A 2.6 kg battery pack, 255 x 220 x 60.5 mm, hangs under the floor of a drone and is changed by hand several times a day. Design what carries it. The pack lies with its 255 mm along x, slides in from +x, and needs a stop at the other end. It rests on 2 mm foam underneath, at both sides and at the stop. Screw heads stand 5 mm down from the floor above it. From the middle of the bay, the floor offers M5 threads at x = ±106.9, y = ±123.1. Below lies a tank with a channel, whose bottom is 76 mm under the floor and 236 mm wide. The pack must not shake loose in flight or on landing, and spray gets in. One per aircraft, 50 a year.

An open-ended trough fits a pack that slides, and sheet metal makes it without tooling. It is laser cut from 1.5 mm 5052, which bends well, and folded five times.

The inside is 224 mm wide, for the 220 mm pack and two foams. It is 71 mm deep. The pack and its foam take 62.5 mm, so 8.5 mm remain above, and the pack passes under the 5 mm screw heads.

The sides turn out into flanges that reach y = ±131, with four 6 mm holes under the floor's threads. The fifth bend raises a tab, 110 mm wide and 25 mm high, at the closed end. It stands 2 mm beyond the pack's place, to leave room for its foam. A 200 x 90 mm window lightens the bottom. Straps can pass lengthwise round tray and pack, since there is room for them on each side of the tab.

The model, in FreeCAD:

```python
"""Battery tray. About the middle of the face that carries the battery."""

import FreeCAD as App
import Part
from FreeCAD import Vector
import math

ARM_ANGLES = (0, 60, 120, 180, 240, 300)
FLOOR_Z = 840
PLATE_CORNER = 10
SADDLE_R, SADDLE_SPAN = (140, 196, 196) * 2, 72  # two saddles on the floor hold each of the drone's six arms, and have the M5 threads: the middle of each pair, and the span between the two
SADDLE_BOLT_Y = 31
BATTERY = (255, 220, 60.5)
BATTERY_Z = 769
CUSHION_T = 2
TRAY_T, TRAY_BEND, TRAY_EDGE, TRAY_HOLE, TRAY_WINDOW = 1.5, 1.5, 131, 6, (200, 90)
TRAY_TAB_W = 110
TRAY_TAB_H = 25


def holes(spots, z0, z1, d):
    return [Part.makeCylinder(d / 2, z1 - z0, Vector(x, y, z0)) for x, y in spots]


def outline(points, radii):
    """A flat face through these points, each corner rounded to its radius."""
    corners = []
    for i, (p, r) in enumerate(zip(points, radii)):
        if not r:
            corners.append((p, None, p))
            continue
        u = (points[i - 1] - p).normalize()
        v = (points[(i + 1) % len(points)] - p).normalize()
        half = u.getAngle(v) / 2
        reach = r / math.tan(half)
        middle = p + (u + v).normalize() * (r / math.sin(half) - r)
        corners.append((p + u * reach, middle, p + v * reach))
    edges = []
    for i, (start, middle, end) in enumerate(corners):
        edges.append(Part.LineSegment(corners[i - 1][2], start).toShape())
        if middle is not None:
            edges.append(Part.Arc(start, middle, end).toShape())
    return Part.Face(Part.Wire(edges))


def block(xs, ys, zs, r=0):
    """A block between two x, two y and two z, its upright edges rounded to r."""
    (x0, x1), (y0, y1), (z0, z1) = xs, ys, zs
    points = [Vector(x0, y0, z0), Vector(x1, y0, z0), Vector(x1, y1, z0), Vector(x0, y1, z0)]
    return outline(points, [r] * 4).extrude(Vector(0, 0, z1 - z0))


SADDLE_X = (-SADDLE_SPAN / 2, SADDLE_SPAN / 2)


def at_saddles(xs, y):
    """These places on both sides of each arm, about the middle of its saddles."""
    return [App.Rotation(Vector(0, 0, 1), a).multVec(Vector(r + x, side * y, 0)) for a, r in zip(ARM_ANGLES, SADDLE_R) for x in xs for side in (-1, 1)]


def saddle_bolts():
    return [(spot.x, spot.y) for spot in at_saddles(SADDLE_X, SADDLE_BOLT_Y)]


def tray_bolts():
    """The four M5 threads that lie over the tray's flanges; it hangs on their screws."""
    return [(x, y) for x, y in saddle_bolts() if abs(x) < BATTERY[0] / 2 and BATTERY[1] / 2 < abs(y) < TRAY_EDGE]


TRAY_HALF, TRAY_END = BATTERY[1] / 2 + CUSHION_T, -BATTERY[0] / 2 - CUSHION_T

top, wall = FLOOR_Z - BATTERY_Z, TRAY_HALF + TRAY_T

right = [(wall, -TRAY_T), (wall, top - TRAY_T), (TRAY_EDGE, top - TRAY_T), (TRAY_EDGE, top), (TRAY_HALF, top), (TRAY_HALF, 0)]
radii = [TRAY_BEND + TRAY_T, TRAY_BEND, 0, 0, TRAY_BEND + TRAY_T, TRAY_BEND]
section = [Vector(-BATTERY[0] / 2, y, z) for y, z in right + [(-y, z) for y, z in right[::-1]]]
tray = outline(section, radii + radii[::-1]).extrude(Vector(BATTERY[0], 0, 0))

tab = [(-BATTERY[0] / 2, 0), (TRAY_END, 0), (TRAY_END, TRAY_TAB_H), (TRAY_END - TRAY_T, TRAY_TAB_H), (TRAY_END - TRAY_T, -TRAY_T), (-BATTERY[0] / 2, -TRAY_T)]
tab = outline([Vector(x, -TRAY_TAB_W / 2, z) for x, z in tab], [0, TRAY_BEND, 0, 0, TRAY_BEND + TRAY_T, 0])
tray = tray.fuse(tab.extrude(Vector(0, TRAY_TAB_W, 0))).removeSplitter()

for hole in holes(tray_bolts(), top - TRAY_T, top, TRAY_HOLE):
    tray = tray.cut(hole)
tray = tray.cut(block((-TRAY_WINDOW[0] / 2, TRAY_WINDOW[0] / 2), (-TRAY_WINDOW[1] / 2, TRAY_WINDOW[1] / 2), (-TRAY_T, 0), PLATE_CORNER))

result = tray
Part.show(result)
```
